At 6,000 rpm, this pinion takes the drive of a small mopping robot from its motor: 0.8 mN m running and 4 mN m at stall. The motor's knurled 2 mm shaft stands 8 mm out of its front face, and the mating gear has 30 teeth of module 0.8, 20° pressure angle and −0.3 profile shift, lies 16.8 mm away, and spans 3.6 to 6.6 mm above that face; the reduction is 2.5 to 1. Two screw heads, 4 mm across and 8 mm either side of the shaft, reach 3.2 mm above the face, and 100,000 pinions are needed a year in a closed, greased gearbox.

A ratio of 2.5 against 30 teeth gives 12 teeth. So few would be undercut at 20°, so they get a +0.3 shift, which matches the wheel's −0.3 and keeps the 16.8 mm centres.

At stall, the tooth force is 4 N mm / 4.8 mm = 0.8 N. Moulded acetal carries that easily and runs quietly on little grease.

The teeth are 4 mm wide and start 3.1 mm above the motor's face, so that they overlap the gear by 0.5 mm on both sides. At 5.8 mm tip radius they pass just inside the screw heads.

The bore is 1.96 mm for a press fit on the knurl, and blind. The pinion is pushed on until the shaft bottoms, which sets its height without a gauge. The closed hub also takes the gate, away from teeth and bore.

The part in CadQuery (millimetres):

```python
"""Motor pinion.

z = 0 is the end of the teeth toward the motor, 3.1 mm above the motor's front face.
FIRST_Z, MOTOR_PINION_Z and CASE_Z are heights above the floor; the motor's front face lies at CASE_Z.
"""

import math
import cadquery as cq

PRESS = 0.04
MODULE, PRESSURE_ANGLE, SHIFT, BACKLASH = 0.8, 20, 0.3, 0.14
MOTOR_PINION = 12
PINION_FORM = (MODULE, SHIFT, 0.9)
PINION_FACE = 4
FIRST_Z = 40.6
MOTOR_PINION_Z = FIRST_Z - 0.5
CAP_D, CAP_T = 4.8, 1  # closed hub: it is pressed on until the shaft bottoms
MOTOR_SHAFT_D, MOTOR_SHAFT_L = 2, 8
CASE_Z = 37


def gear_outline(z, teeth, first, form):
    """Involute teeth at height z, the first centred on that angle."""
    (module, shift, addendum), angle = form, math.radians(PRESSURE_ANGLE)
    pitch = module * teeth / 2
    base, root = pitch * math.cos(angle), pitch - module * (1.25 - shift)
    tip, start = pitch + module * (addendum + shift), max(base, root)
    middle = (start + tip) / 2
    involute = lambda a: math.tan(a) - a
    thickness = module * (math.pi / 2 + 2 * shift * math.tan(angle)) - BACKLASH / 2

    def polar(r, a):
        return r * math.cos(a), r * math.sin(a)

    def flank(r, side, centre):
        a = side * (thickness / (2 * pitch) + involute(angle) - involute(math.acos(min(base / r, 1))))
        return polar(r, centre + a)

    step = 2 * math.pi / teeth
    centre = math.radians(first)
    outline = cq.Workplane("XY", origin=(0, 0, z)).moveTo(*flank(root, -1, centre))
    for i in range(teeth):
        centre = math.radians(first) + i * step
        outline = (
            outline.lineTo(*flank(start, -1, centre))
            .threePointArc(flank(middle, -1, centre), flank(tip, -1, centre))
            .lineTo(*flank(tip, 1, centre))
            .threePointArc(flank(middle, 1, centre), flank(start, 1, centre))
            .lineTo(*flank(root, 1, centre))
            .threePointArc(polar(root, centre + step / 2), flank(root, -1, centre + step))
        )
    return outline.close()


MOTOR_PINION_BORE = CASE_Z + MOTOR_SHAFT_L - MOTOR_PINION_Z  # depth of the blind bore

cap = cq.Workplane("XY").circle(CAP_D / 2).extrude(MOTOR_PINION_BORE + CAP_T)
bore = cq.Workplane("XY").circle((MOTOR_SHAFT_D - PRESS) / 2).extrude(MOTOR_PINION_BORE)

gear = (
    gear_outline(0, MOTOR_PINION, -90, PINION_FORM)
    .extrude(PINION_FACE)
    .union(cap)
    .cut(bore)
)

# A chamfer at the mouth of the bore
gear = gear.faces("<Z").edges(cq.selectors.NearestToPointSelector((0, 0, 0))).chamfer(0.3)

result = gear
```
